The cables and air hose of a robot-held spindle arrive in one conduit, which needs an anchor at the spindle's tail. From there three leads run down the outside to sockets 88 mm from the spindle's axis.

The tail is a 135 mm square, its corners cut off 26 mm along each side, with four M6 threads at ±44, ±44 from the axis. The conduit's gland has an M50 x 1.5 thread 16 mm long, a hexagon 72 mm over its corners on top, and a lock nut 68 mm over corners and 7 high below. The nut must clear the side of the spindle, 67.5 mm from the axis. Stay within 160 mm of the axis on the socket side and inside the tail's square elsewhere.

The conduit hangs in a loop about 2 m long that whips as the wrist turns. Allow 100 N in any direction, 94 mm above the plate. Foam dust is everywhere. Make a few tens a year.

The gland has to stand beside the spindle, above the sockets, so the part is a flat plate that overhangs one side. With the gland's hole 110 mm from the axis, the lock nut's corners clear the spindle by 8.5 mm. The plate ends at 146 mm, where gland and nut are still fully supported.

A sideways pull of 100 N, 94 mm up, bends the plate with 9.4 N m. Where it leaves the spindle it is 132 mm wide and 5 mm thick, but between its cut corners the tail backs only the middle 83 mm. Counting on those alone, the stress is about 27 MPa. That is low for 6061-T6, even with constant whipping, and 5 mm leaves enough of the gland's thread for its nut.

I laser-cut it in one pass, with the 50.5 mm gland hole and four 6.6 mm screw holes. Beyond the spindle the sides taper toward the gland, which takes away corners that could catch the conduit.

The part in build123d (millimetres):

```python
"""Gland plate."""

import math
from typing import NamedTuple
from build123d import *

FRONT = (1, 0, 0)
UP = (0, 0, 1)
PITCH = {3: 0.5, 4: 0.7, 5: 0.8, 6: 1, 8: 1.25, 10: 1.5, 12: 1.75, 16: 2, 20: 2.5, 24: 3}  # ISO 261, coarse
CLEARANCE = {3: 3.4, 4: 4.5, 5: 5.5, 6: 6.6, 8: 9, 10: 11, 12: 13.5, 16: 17.5, 20: 22}  # ISO 273, medium
COUNTERBORE = {5: 10, 6: 11, 8: 15, 10: 18, 12: 20, 16: 26, 20: 40}
KEYWAY = {4: (2.5, 1.8, 4), 5: (3, 2.3, 5), 6: (3.5, 2.8, 6), 8: (4, 3.3, 7), 10: (5, 3.3, 8)}  # DIN 6885: depth in the shaft, depth in the hub, height
LEAD_IN = 0.5  # chamfer on seats, spigots and shaft ends
STOCK = 4  # machining allowance on castings


def grid_of(place, xs, ys):
    return [place * Pos(x, y) for x in xs for y in ys]


class Holes(NamedTuple):
    """Holes sunk against z from their places. thread: tapped so deep; flat: a counterbore or spot face; fit: reamed."""
    places: list
    d: float
    depth: float
    thread: float = 0
    flat: bool = False
    fit: bool = False
    pitch: float = 0


class Seat(NamedTuple):
    """A round cut that rises along z from its floor. core: the hole that is there before; fit: a finished bore with a lead-in."""
    place: Location
    d: float
    depth: float
    core: float = 0
    fit: bool = False


class Spigot(NamedTuple):
    """A round spigot that stands along z on the face which is milled round it, out to the diameter outer."""
    place: Location
    d: float
    depth: float
    outer: float


class Flat(NamedTuple):
    """A milled face, length along x, with the stock above it."""
    place: Location
    length: float
    width: float
    depth: float = STOCK


class Backface(NamedTuple):
    """The ring on the far side of a flange on which screw heads bear; z looks from it into the flange."""
    place: Location
    inner: float
    outer: float


class Screws(NamedTuple):
    """A group of screws: the places under their heads, and the thickness that they clamp."""
    size: int
    length: int
    grip: float
    places: list

    def seen_from(self, place):
        return self._replace(places=[place.inverse() * p for p in self.places])

    def clear(self, beyond=1):
        return Holes(self.places, CLEARANCE[self.size], self.grip + beyond)

    def clear_from_behind(self):
        return Holes([p * Pos(0, 0, -self.grip) * Rot(180, 0, 0) for p in self.places], CLEARANCE[self.size], self.grip + 1)

    def sunk(self, depth):
        return Holes([p * Pos(0, 0, depth) for p in self.places], COUNTERBORE[self.size], depth, flat=True)

    def tapped(self, through=0):
        pitch = PITCH[self.size]
        thread = math.ceil((through or self.length - self.grip) + 2.5 * pitch)
        return Holes([p * Pos(0, 0, -self.grip) for p in self.places], self.size, math.ceil(thread + 3 * pitch), thread, pitch=pitch)


class Keyseat(NamedTuple):
    """A DIN 6885 A key on the +x side of a shaft, with its middle at z."""
    shaft: float
    width: int
    length: float
    z: float

    def place(self):
        return Location(Plane((self.shaft / 2 - KEYWAY[self.width][0], 0, self.z), x_dir=UP, z_dir=FRONT))


GLAND_THREAD = 50
GLAND_PLATE, GLAND_PLATE_THICKNESS, GLAND_X = [(-60, -66, 20), (84, -66, 4), (146, -30, 14), (146, 30, 14), (84, 66, 4), (-60, 66, 20)], 5, 110
GLAND_PLATE_SCREWS = Screws(6, 16, GLAND_PLATE_THICKNESS, grid_of(Pos(0, 0, GLAND_PLATE_THICKNESS), (-44, 44), (-44, 44)))


def corners(points):
    """Each corner of an outline [(u, v[, radius])] as (start, middle, end, centre) of its arc; a sharp one has no centre."""
    found = []
    for before, corner, after in zip([points[-1], *points], points, [*points[1:], points[0]]):
        p = Vector(*corner[:2])
        if len(corner) == 2:
            found.append((p, p, p, None))
            continue
        a, b = (Vector(*before[:2]) - p).normalized(), (Vector(*after[:2]) - p).normalized()
        half, inward = math.acos(a.dot(b)) / 2, (a + b).normalized()
        run, centre = corner[2] / math.tan(half), p + inward * (corner[2] / math.sin(half))
        found.append((p + a * run, centre - inward * corner[2], p + b * run, centre))
    return found


def outline(points):
    arcs, edges = corners(points), []
    for (start, middle, end, centre), following in zip(arcs, [*arcs[1:], arcs[0]]):
        if centre is not None:
            edges.append(Edge.make_three_point_arc(start, middle, end))
        if (following[0] - end).length > 1e-6:
            edges.append(Edge.make_line(end, following[0]))
    return Face(Wire(edges))


def oblong(u0, u1, v0, v1, radius=0):
    return [(u, v, radius) if radius else (u, v) for u, v in ((u0, v0), (u1, v0), (u1, v1), (u0, v1))]


def slab(plane, points, start, end, mode=Mode.ADD, edge=0):
    """Extrudes an outline between two levels of its plane; edge rounds both rims."""
    solid = Solid.extrude(plane.offset(start) * outline(points), plane.z_dir * (end - start))
    if edge:
        solid = solid.fillet(edge, [e for f in solid.faces().filter_by(plane) for e in f.edges()])
    add(solid, mode=mode)


def revolved(profile, place=Pos(), mode=Mode.ADD, arc=360):
    """Revolves a half section [(radius, z[, corner radius])] about the z of a place."""
    add(place * Solid.revolve(Plane.XZ * outline(profile), arc, Axis.Z), mode=mode)


def machine(*cuts):
    """Takes milled faces, seats, keyseats and holes out of the part, in turn."""
    for cut in cuts:
        if isinstance(cut, Flat):
            slab(Plane(cut.place), oblong(-cut.length / 2, cut.length / 2, -cut.width / 2, cut.width / 2, 10), 0, cut.depth, Mode.SUBTRACT)
        elif isinstance(cut, Keyseat):
            slab(Plane(cut.place()), oblong(-cut.length / 2, cut.length / 2, -cut.width / 2, cut.width / 2, cut.width / 2), 0, cut.width, Mode.SUBTRACT)
        elif isinstance(cut, Backface):
            revolved(oblong(cut.inner / 2, cut.outer / 2 + 1, -STOCK, 0), cut.place, Mode.SUBTRACT)
        elif isinstance(cut, Spigot):
            revolved(oblong(cut.d / 2, cut.outer / 2, 0, cut.depth), cut.place, Mode.SUBTRACT)
        elif isinstance(cut, Seat):
            r = cut.d / 2
            mouth = [(r, cut.depth - LEAD_IN), (r + LEAD_IN, cut.depth)] if cut.fit else [(r, cut.depth)]
            revolved([(0, 0), (r, 0), *mouth, (0, cut.depth)], cut.place, Mode.SUBTRACT)
        else:
            r = round(cut.d - cut.pitch, 1) / 2 if cut.thread else cut.d / 2
            mouth = [(cut.d / 2, 0), (cut.d / 2, -cut.thread), (r, -cut.thread)] if cut.thread else [(r, 0)]
            point = 0 if cut.flat else r * math.tan(math.radians(20))
            hole = Solid.revolve(Plane.XZ * outline([(0, 0), *mouth, (r, -cut.depth), (0, -cut.depth - point)]), 360, Axis.Z)
            add([p * hole for p in cut.places], mode=Mode.SUBTRACT)


def make_plate(points, thickness, *cuts):
    with BuildPart() as plate:
        slab(Plane.XY, points, 0, thickness)
        machine(*cuts)
    return plate.part


GLAND_PLATE_CUTS = [GLAND_PLATE_SCREWS.clear(), Holes([Pos(GLAND_X, 0, GLAND_PLATE_THICKNESS)], GLAND_THREAD + 0.5, GLAND_PLATE_THICKNESS, flat=True)]

result = make_plate(GLAND_PLATE, GLAND_PLATE_THICKNESS, *GLAND_PLATE_CUTS)
```
